A motor and its belt stick out of the underside of a robot's elbow and need a cover that comes off for belt work.

Heights count from the opening's flat rim. Lengths count forward from the elbow axis, which lies 50 mm behind that rim.
- The rim is 91 mm wide and runs from −87 to +60 mm. Its rear corners are cut off: it is 60 mm wide at −87 and has its full width by −76.
- M3 threads sit 42 mm each side of the middle, at −26 and −58.
- The motor, 40 mm square, runs from −2 to −54 and reaches 28.8 mm high with its belt tightened. Behind it, a round tail of 32 mm runs to −72; ahead, a 38 mm pulley runs to +23. It gets warm.
- When the elbow folds, everything within 113 mm of its axis is clear.
- White, without visible sharp edges, flame-retardant.
- Volume: 1,200 a year.

Between the motor at 28.8 mm and the sweep of the folding elbow there is little to spare. The cover stands 32 mm high with a 2.5 mm wall, so its inside clears the motor by 0.7 mm. The spinning pulley's front flange is 27.8 mm high at +23.2. With the front slope 5 mm farther back it would have only about 0.2 mm to spare, and a moulding can be out by more. So the flat roof reaches past the flange and clears it by 1.7 mm, and the front still swings at less than 90 mm. A plain box of that height would hit the arm at its rear corner. I slope the rear and front instead, and the farthest corner then swings at 107.4 mm.

At 1,200 a year a mould pays, and it gives the sloped shape and the colour in one shot. PC-ABS V0 is tough and flame-retardant. The sloped ends also help the part leave the mould; the sides lean in by only about 1°.

Four notches, open to the sides, put the screw heads on 2.4 mm seats near the rim, so short screws do. Inside, walls meet in 2 mm radii and the notches in 1.25 mm, which eases flow and stress. Outside, the brief rules out sharp edges, so the roof's edge and the bend 26 mm up have 2 mm radii too. The bends 1.6 mm up at the front and rear, and the notches' edges, are drawn sharp. In the mould they are hollow corners, and the toolmaker is told to leave a radius of 0.5 to 1 mm in each.

CAD program (build123d, mm):

```python
"""Elbow motor cover.

The origin is on the elbow axis. The rim lies at x = -50 and the cover stands out from it toward -x; y runs across, and z is the length counted forward.
"""

import math
from typing import NamedTuple
from build123d import *

CENTRE = (0, 0)
DRAFT = 1
LEAD_IN = 0.5
DOWEL_GRIP = 0.02
BEARING_GRIP = 0.01
WARM_GRIP = 0.025  # interference of press fits over 50 mm; this cover has none
PITCH = {2.5: 0.45, 3: 0.5, 4: 0.7, 5: 0.8, 6: 1, 8: 1.25}
TAP_DRILL = {2.5: 2.05, 3: 2.5, 4: 3.3, 5: 4.2, 6: 5, 8: 6.8}
CLEAR = {2.5: 2.9, 3: 3.4, 4: 4.5, 5: 5.5, 6: 6.6}
CUT = Mode.SUBTRACT


def point(side, level, a, b):
    """The point at that level along the side's axis; a and b are the other two coordinates, in order."""
    return Vector(*{"X": (level, a, b), "Y": (a, level, b), "Z": (a, b, level)}[side[-1]])


def sign(side):
    return -1 if side[0] == "-" else 1


def normal(side):
    return point(side, sign(side), 0, 0)


def polar(radius, angle, at=CENTRE):
    return at[0] + radius * math.cos(math.radians(angle)), at[1] + radius * math.sin(math.radians(angle))


def frame(side, level, at=CENTRE, turn=0.0):
    """A place on that side, with z out of the face and x turned by so many degrees."""
    return Plane(point(side, level, *at), point(side, 0, *polar(1, turn)), normal(side)).location


def lobes(*circles):
    """An outline that runs anticlockwise round circles (a, b, radius); a negative radius is a hollow."""
    return lambda inset=0.0: [(a, b, r - inset) for a, b, r in circles]


def corners(*points):
    """An outline through anticlockwise corners (a, b, fillet radius)."""
    def circles(inset=0.0):
        out = []
        for k, (a, b, r) in enumerate(points):
            here = Vector(a, b)
            come, go = (here - Vector(*points[k - 1][:2])).normalized(), (Vector(*points[(k + 1) % len(points)][:2]) - here).normalized()
            inward = Vector(-come.Y - go.Y, come.X + go.X) / (1 + come.dot(go))
            radius = r and (max(r - inset, 0.8) if come.cross(go).Z > 0 else -max(r + inset, 0.8))
            centre = here + inward * (inset + radius)
            out.append((centre.X, centre.Y, radius))
        return out
    return circles


def slot(start, end, r):
    return lobes((*start, r), (*end, r))


def arcs(circles):
    """Start, middle and end of the arc that the outline takes on each circle."""
    ways = [math.degrees(math.atan2(q[1] - p[1], q[0] - p[0]) - math.acos((p[2] - q[2]) / math.dist(p[:2], q[:2]))) for p, q in zip(circles, circles[1:] + circles[:1])]
    out = []
    for k, (a, b, r) in enumerate(circles):
        sweep = (ways[k] - ways[k - 1]) % 360 - (360 if r < 0 else 0)
        out.append([polar(r, ways[k - 1] + share * sweep, (a, b)) for share in (0, 0.5, 1)])
    return out


def sketch(side, level, outline, inset=0.0):
    bends = [[point(side, level, *spot) for spot in arc] for arc in arcs(outline(inset))]
    lines = []
    for (start, middle, end), following in zip(bends, bends[1:] + bends[:1]):
        if (end - start).length > 1e-6:
            lines.append(Edge.make_three_point_arc(start, middle, end))
        lines.append(Edge.make_line(end, following[0]))
    return Face(Wire(lines))


def taper(length, angle=DRAFT):
    return abs(length) * math.tan(math.radians(angle))


def drafted(side, outline, root, tip, inset=0.0, angle=DRAFT, mode=Mode.ADD):
    """The outline is true at the tip and grows toward the root."""
    return loft([sketch(side, root, outline, inset - taper(tip - root, angle)), sketch(side, tip, outline, inset)], ruled=True, mode=mode)


def chamfered(profile):
    """(radius, z) points of a turned profile whose corners are (diameter, z) or (diameter, z, chamfer)."""
    spots, out = [Vector(d / 2, z) for d, z, *_ in profile], []
    for k, corner in enumerate(profile):
        near = (spots[k - 1], spots[(k + 1) % len(spots)])
        out += [spots[k] + (other - spots[k]).normalized() * corner[2] for other in near] if corner[2:] else [spots[k]]
    return [(spot.X, spot.Y) for spot in out]


def half_section(profile):
    return Face(Wire.make_polygon([(r, 0, z) for r, z in chamfered(profile)]))


class Holes(NamedTuple):
    """Like holes that open on one face. kind: drill, countersink, tap, ream, seat (a bored fit with a lead-in) or recess (milled)."""
    side: str
    level: float
    spots: list
    d: float
    depth: float
    kind: str = "drill"
    through: bool = False
    sink: tuple = ()  # counterbore: diameter, depth
    on: Location = Location()  # a slanted face
    tight: bool = False  # a dowel or bearing is pressed in

    def places(self, above=0.0):
        return [self.on * frame(self.side, self.level + sign(self.side) * above, spot) for spot in self.spots]

    @property
    def size(self):
        return self.d - self.tight * (DOWEL_GRIP if self.kind == "ream" else WARM_GRIP if self.d > 50 else BEARING_GRIP)

    @property
    def drill_d(self):
        return {"tap": TAP_DRILL.get(self.d), "ream": self.d - 0.2}.get(self.kind, self.d)

    @property
    def drill_depth(self):
        return self.depth + (0 if self.through else {"tap": 2 * PITCH.get(self.d, 0), "ream": 0.8}.get(self.kind, 0))

    def profile(self):
        mouth = [(self.size, 0)]
        if self.sink:
            mouth = [(self.sink[0], 0), (self.sink[0], -self.sink[1]), (self.size, -self.sink[1])]
        elif self.kind == "seat":
            mouth = [(self.size + 2 * LEAD_IN, 0), (self.size, -LEAD_IN)]
        elif self.kind == "countersink":
            mouth = [(2 * self.d, 0), (self.d, -self.d / 2)]
        run_out = [(self.drill_d, -self.depth), (self.drill_d, -self.drill_depth)] if self.drill_depth > self.depth else []
        return [(0, 0), *mouth, (self.size, -self.depth), *run_out, (0, -self.drill_depth)]

    def threads(self):
        return [thread(False, self.d, PITCH[self.d], a.position, b.position) for a, b in zip(self.places(), self.places(-self.depth))]


def thread(male, d, pitch, start, end):
    return {"male": male, "d": d, "pitch": pitch, "from": list(start), "to": list(end)}


def passing(holes, thickness):
    """The holes of the piece, so thick, that these threads or dowels hold."""
    plain = {"d": CLEAR[holes.d], "kind": "drill"} if holes.kind == "tap" else {"tight": False}
    return holes._replace(level=holes.level + sign(holes.side) * thickness, depth=thickness, through=True, **plain)


def drill(*groups):
    for holes in groups:
        cutter = Solid.revolve(half_section(holes.profile()), 360, Axis.Z)
        add([place * cutter for place in holes.places()], mode=CUT)


SEAM = 82


def rim_screws(side, screws, size=4, seam=SEAM):
    return Holes(side, sign(side) * seam, [screw[:2] for screw in screws], size, 2 * size + 0.8, "tap")


def tab(screw, radius):
    """A screw's boss or notch, which runs out to the rim."""
    return slot(screw[:2], polar(16, screw[2], screw[:2]), radius)


ELBOW_BOTTOM = -50
ELBOW_REAR = -87
ELBOW_RIM = 45.5
LAND = 1.6  # the upright band at a cover's rim
COVE, BOSS_ROOT = 2, 1.25  # radii between walls, inside and out, and inside where a screw's boss meets them


class Cover(NamedTuple):
    """A shell that stands on a link's face. form(wall) is its outside, or with a wall its inside."""
    side: str
    seam: float
    form: object
    wall: float
    screws: list
    size: float
    seat: float  # thickness under a screw's head
    holes: tuple = ()
    root: float = 0  # fillet round the screws' bosses

    @property
    def threads(self):
        return rim_screws(self.side, self.screws, self.size, self.seam)

    def solid(self, wall=0.0):
        way, notch = sign(self.side), 1.25 * self.size
        with BuildPart() as notches:
            for screw in self.screws:
                drafted(self.side, tab(screw, notch + 0.8 * wall), way * (self.seam + 40), way * (self.seam + (0 if wall else self.seat)), angle=2)
        with BuildPart() as shape:
            add(self.form(wall))
            add(notches.part, mode=CUT)
            if wall and self.root:
                fillet([edge for edge in shape.edges(Select.NEW) if edge.center().dot(normal(self.side)) > self.seam + 0.1], self.root)
        return shape.part


def motor_cover_form(wall):
    def plan(half, back, rear, front, nose):
        r = 6 if wall else 4
        return corners((-back, rear, r), (back, rear, r), (half, rear + 11, r), (half, front, r), (0, front + nose, 30), (-half, front, r), (-half, rear + 11, r))

    rim = plan(ELBOW_RIM, 30, ELBOW_REAR, 58, 2)
    land = [] if wall else [sketch("X", ELBOW_BOTTOM - LAND, rim, taper(LAND))]
    with BuildPart() as form:
        loft([sketch("X", ELBOW_BOTTOM, rim, wall), *land, sketch("X", -76 + 0.6 * wall, plan(ELBOW_RIM - 0.5, 29, -76, 32, 8), wall),
              sketch("X", -82 + wall, plan(34, 16, -66, 24, 2), 0.5 * wall)], ruled=True)  # the roof reaches past the pulley's front flange
        roof, eaves, *_ = form.edges().filter_by(lambda edge: edge.bounding_box().size.X < 0.01).group_by(Axis.X, tol_digits=2)
        fillet(roof + eaves, COVE)  # the other outside edges get 0.5 to 1 in the mould
    return form.part


MOTOR_COVER = Cover("-X", -ELBOW_BOTTOM, motor_cover_form, 2.5, [(42, -26, 0), (42, -58, 0), (-42, -26, 180), (-42, -58, 180)], 3, 2.4, root=BOSS_ROOT)
spec = MOTOR_COVER

with BuildPart() as cover:
    add(spec.solid())
    add(spec.solid(spec.wall), mode=CUT)
    drill(passing(spec.threads, spec.seat), *spec.holes)

result = cover.part
```
